An acoustic beacon on an underwater vehicle stands inside a round mesh guard. This part is the floor of that guard. Datum: guard axis and the floor's underside; x points aft; sizes in mm.

- Below: a post 36 across, centred at x = 11, with M4 threads at (11, ±11).
- Above: the beacon's flange, 58 across and 4 thick, with M4 x 12 screws on radius 24 at 0°, 120° and 240°. It covers the post's screws.
- Three pillars on radius 35 at 60°, 180° and 300°, with M4 studs 8 long.
- Mesh: 88 outside, 0.4 thick, lower edge at height 3.
- Two 4 mm cables pass down at (-22, 0) and (0, 22).
- At most 10 g of weight in water.
- Sea water to 100 m; 2,000 a year.

Weight in water picks the material. The disc has about 52 cm³; in aluminium it would weigh nearly 90 g submerged, in ASA about 4 g. I turn it from solid plastic, so no trapped air can be crushed at depth.

It is 88 mm across and 9 mm thick. The thickness comes from the threads: pillar studs and flange screws both reach in 8 mm, and all six holes are tapped straight into the plastic. From height 3 mm upward the rim steps in to 86.9 mm, so the mesh drops over it with 0.15 mm to spare a side and ends flush with the outside.

The two post screws are countersunk from above, because the beacon's flange sits flat over their heads. Holes of 7 mm let the cables through clear of the post. The lower edge has a 1.2 mm chamfer, and a smaller one on top leads the mesh on.

The model, in build123d:

```python
"""Drum base."""

import math
from build123d import *

POST_X = -74
POST_SCREWS = (-11, 11)
DRUM_X = -85
DRUM_R = 44
DRUM_Z = 100
DRUM_FLOOR = 109
PILLAR_R = 35
PILLAR_ANGLES, SONAR_SCREWS, SONAR_LEADS = (60, 180, 300), (24, (0, 120, 240)), [(-22, 0), (0, 22)]
MESH_T = 0.4
MESH_Z = 103
COARSE = {2: 0.4, 2.5: 0.45, 3: 0.5, 4: 0.7, 5: 0.8}  # ISO 261


def slope(angle):
    return math.tan(math.radians(angle))


def polar(radius, angle, z=0):
    return Vector(radius * math.cos(math.radians(angle)), radius * math.sin(math.radians(angle)), z)


def outline(points, plane=Plane.XY):
    """A closed sketch through (u, v) points; a third number is the radius of the arc that leads there, clockwise if positive."""
    with BuildSketch(plane) as sketch:
        with BuildLine():
            for a, b in zip(points, [*points[1:], points[0]]):
                if len(b) == 3:
                    RadiusArc(a[:2], b[:2], b[2])
                else:
                    Line(a[:2], b)
        make_face()
    face = sketch.sketch.face()
    return face if face.normal_at().dot(plane.z_dir) > 0 else -face


def section(profile):
    """The half section of a round piece, to revolve about Z."""
    return outline(profile, Plane.XZ)


def band(r0, r1, z0, z1):
    return section([(r0, z0), (r1, z0), (r1, z1), (r0, z1)])


def bored(at, along, d, depth, **more):
    """A drilled hole, as a row of a piece's hole table."""
    return {"at": tuple(Vector(at)), "along": tuple(Vector(along)), "d": d, "depth": depth, **more}


def tapped(at, along, size, length, pitch=None):
    """A tapped hole, with room under the tap's tip."""
    step = pitch or COARSE[size]
    return bored(at, along, round(size - step, 2), round(length + 1.6 * step, 2), tap=size, tap_depth=length, **({"pitch": pitch} if pitch else {}))


def drills(table):
    """What the holes of a table take away."""
    cutters = []
    for row in table:
        r, depth = row.get("ream", row["d"]) / 2, row["depth"]
        mouth = [(r, -0.3)]
        if "tap" in row:
            mouth = [(row["tap"] / 2, -0.3), (row["tap"] / 2, row["tap_depth"]), (r, row["tap_depth"])]
        elif "countersink" in row:
            mouth = [(row["countersink"] / 2 + 0.3, -0.3), (r, row["countersink"] / 2 - r)]
        shape = section([(0, -0.3), *mouth, (r, depth), (0, depth + r / slope(59))])
        cutters.append(Plane(row["at"], z_dir=row["along"]).location * Solid.revolve(shape, 360, Axis.Z))
    return cutters


UP, DOWN = (0, 0, 1), (0, 0, -1)
FLOOR_T, MESH_SEAT_R = DRUM_FLOOR - DRUM_Z, DRUM_R - MESH_T - 0.15
DRUM_BASE = [(0, 0), (DRUM_R - 1.2, 0), (DRUM_R, 1.2), (DRUM_R, MESH_Z - DRUM_Z), (MESH_SEAT_R, MESH_Z - DRUM_Z), (MESH_SEAT_R, FLOOR_T - 1), (MESH_SEAT_R - 1, FLOOR_T), (0, FLOOR_T)]
DRUM_BASE_HOLES = [*[tapped(polar(r, angle, FLOOR_T), DOWN, 4, FLOOR_T + 1.5) for r, angles in ((PILLAR_R, PILLAR_ANGLES), SONAR_SCREWS) for angle in angles],
                   *[bored((POST_X - DRUM_X, y, FLOOR_T), DOWN, 4.5, FLOOR_T + 1, countersink=9.2) for y in POST_SCREWS], *[bored((x, y, 0), UP, 7, FLOOR_T + 1) for x, y in SONAR_LEADS]]
profile = DRUM_BASE
grooves = ()
holes = DRUM_BASE_HOLES

with BuildPart() as piece:
    revolve(section(profile), Axis.Z)
    for groove in grooves:
        revolve(band(*groove), Axis.Z, mode=Mode.SUBTRACT)
    if holes:
        add(drills(holes), mode=Mode.SUBTRACT)

result = piece.part
```
